- Joins a capillary tube to the back of a sensor, oil-tight.
- Datum: the sensor's outer face, z = 0, on the sensor's axis.
- Sensor back: 0.5 mm stainless sheet with a 3.1 mm hole, flat over 9 mm across; joined oil-tight to this part.
- Capillary: soft copper, 1 mm outside, straight along the axis, joined oil-tight.
- Shrink tube: 6 mm before and 2 mm after free shrinking, slid along the capillary and shrunk onto this part to guard the tube against kinking.
- Loads: 2 bar of oil; shaking of the tub, which bends the tube.
- Up to 100 °C.
- 300,000 a year.

The shape is round and both joints can be silver brazed, so this is a turned piece. Free-cutting C360 brass is turned, drilled and parted off from the bar in one set-up.

A 3 mm spigot, 1 mm long, drops through the sheet and centres the boss with 0.05 mm of braze gap all round. A 7 mm flange sits on the flat and spreads the tube's bending over the thin sheet.

Above its 0.5 mm rim the flange narrows in a cone to a 2.4 mm nose, which ends 5 mm above the sensor. The nose is thicker than the shrunk tube's free 2 mm, so the tube grips it, and thin enough for the tube to slide over before shrinking.

The 1.1 mm bore runs right through. With the spigot it gives 6 mm of brazed length on the capillary, again with a 0.05 mm gap.

CAD program (FreeCAD, mm):

```python
"""Sensor boss."""

import FreeCAD as App
import Part
from FreeCAD import Vector

PLAY = 0.1
NIPPLE_D, NIPPLE_RIM, NIPPLE_CONE = 7, 0.5, 1.8
NIPPLE_NOSE, NIPPLE_H, NIPPLE_SPIGOT, NIPPLE_SUNK = 2.4, 5, 3, 1
TUBE_D = 1

bore, spigot, nose = (TUBE_D + PLAY) / 2, NIPPLE_SPIGOT / 2, NIPPLE_NOSE / 2

profile = Part.makePolygon([
    Vector(bore, 0, -NIPPLE_SUNK),
    Vector(spigot, 0, -NIPPLE_SUNK),
    Vector(spigot, 0, 0),
    Vector(NIPPLE_D / 2, 0, 0),
    Vector(NIPPLE_D / 2, 0, NIPPLE_RIM),
    Vector(nose, 0, NIPPLE_CONE),
    Vector(nose, 0, NIPPLE_H),
    Vector(bore, 0, NIPPLE_H),
    Vector(bore, 0, -NIPPLE_SUNK),
])

result = Part.Face(profile).revolve(Vector(0, 0, 0), Vector(0, 0, 1), 360)
Part.show(result)
```
